The driven wheels of an indoor delivery robot show their motor hubs on the outside. This part closes one hub against dirt and fingers, and hides the joint between hub and tyre.

- Datum: the hub's outer face, on the wheel's axis. The painted aluminium hub is 98 mm across and has four blind holes, 6 mm wide and 6 deep, evenly spaced on a 68 mm circle.
- The tyre's side stands 2 mm proud of the datum and is flat out to 132 mm diameter. The rubber moves, so it must not carry the part.
- The wheel arch leaves 140 mm of diameter. The robot's widest point lies 11 mm outward from the datum.
- It turns at up to 87 rpm, brushes door frames, and is wiped wet. Its cream colour must last in daylight.
- 4,000 a year.

A light-coloured cover that lives in daylight and takes knocks suits ASA, and 4,000 a year suit a mould. The cap is a shallow dish, 126 mm across with 2.5 mm walls, so it covers the joint and keeps 7 mm from the arch. Its face lies 9.5 mm out from the hub, inside the 11 mm allowed, and its edge is rounded 3.5 mm.

Four bosses stand on the hub and carry the cap. They hold its rim 1 mm off the tyre. A gap of 0.2 mm would be too little: a moulded tyre 60 mm wide easily varies by 0.5 mm, or 0.25 mm a side, so the rubber could touch the rim and push the cap away.

A 5.6 mm peg on each boss enters a 6 mm hole. Adhesive fills the play, so no peg has to be pressed in. The pegs are 5 mm long and leave 1 mm at the bottom for surplus adhesive. Each peg and boss is cored out up to the face, which keeps its 2.5 mm. A boss wide enough to stand on the hub round its hole, some 8 mm, would meet the face with a wall of nearly 2.5 mm. More than about 1.5 mm (60%) shows, so the face would sink in four places. Each boss is therefore only 5.6 mm wide at the peg and 6 mm at the face, which leaves 1.5 mm round the 3 mm core. So slim a boss would slip into the hole, so it stands on the hub with four ribs, 1.2 mm thick there and 10 mm across. A ring groove 1 mm deep leaves 1.5 mm of wall.

The model, in build123d:

```python
"""Wheel cap. z = 0 is the plane of its rim, 3 outward from the hub's outer face; +z points outward."""

import math
from build123d import *

THIN_WALL = 2.5
TYRE_W = 60
CAP_R, CAP_H, CAP_GROOVE_R, CAP_GROOVE_W = 63, 6.5, 55, 3
HUB_W = 56
PEG_D, PEG_PLAY, PEG_R, PEG_DEPTH, PEGS = 6, 0.4, 34, 6, 4  # the adhesive fills the pegs' play
TYRE_GAP = 1  # between rim and tyre, whose side varies by 0.25
RIB_L, RIB_T, DRAFT = 10, 1.2, 0.6  # the ribs stand on the hub beside the pegs' holes


def polar(centre, r, angle):
    return centre[0] + r * math.cos(math.radians(angle)), centre[1] + r * math.sin(math.radians(angle))


def rod(d, start, way, length):
    return Solid.make_cylinder(d / 2, length, Plane(start, z_dir=way))


def cone(d0, d1, x, y, z0, z1):
    return Solid.make_cone(d0 / 2, d1 / 2, abs(z1 - z0), Plane((x, y, z0), z_dir=(0, 0, z1 - z0)))


def drafted(w, l, x, y, z0, z1):
    """A block w x l at z0, whose sides lean out toward z1 by their draft."""
    solid = Solid.make_box(w, l, z1 - z0, Plane((x - w / 2, y - l / 2, z0)))
    return solid.draft(solid.faces().filter_by(Plane.XY, reverse=True), Plane.XY.offset(z0), -DRAFT)


def polygon(points):
    """A flat polygon; a third number rounds that corner."""
    face = Face(Wire.make_polygon([(q[0], q[1], 0) for q in points]))
    for u, v, r in [q for q in points if len(q) > 2]:
        face = face.fillet_2d(r, [face.vertices().sort_by_distance((u, v, 0))[0]])
    return face if face.normal_at().Z > 0 else -face


def cap_section(inset=0):
    """Half the wheel cap's section: a flat face with a ring groove, and a rounded rim."""
    g, w, top, r = CAP_GROOVE_R, CAP_GROOVE_W / 2, CAP_H - inset, CAP_R - inset
    groove = [] if inset else [(g + w, top), (g + w / 2, top - 1), (g - w / 2, top - 1), (g - w, top)]
    return polygon([(0, -bool(inset)), (r, -bool(inset)), (r - 0.3, top, 3.5 - inset), *groove, (0, top)])


with BuildPart() as p:
    revolve(Plane.XZ * cap_section(), Axis.Z)
    revolve(Plane.XZ * cap_section(THIN_WALL), Axis.Z, mode=Mode.SUBTRACT)
    seat, peg = (HUB_W - TYRE_W) / 2 - TYRE_GAP, PEG_D - PEG_PLAY
    for x, y in [polar((0, 0), PEG_R, 360 * k / PEGS) for k in range(PEGS)]:
        add(cone(peg, peg + 0.4, x, y, seat, CAP_H - 1))  # slim, so that the face doesn't sink
        add([drafted(w, l, x, y, seat, CAP_H - 1) for w, l in ((RIB_L, RIB_T), (RIB_T, RIB_L))])
        add([rod(peg, (x, y, seat), (0, 0, -1), 3), cone(peg, peg - 0.3, x, y, seat - 3, seat - PEG_DEPTH + 1)])
        add(cone(3, 3.4, x, y, CAP_H - THIN_WALL, seat - PEG_DEPTH), mode=Mode.SUBTRACT)

result = p.part
```
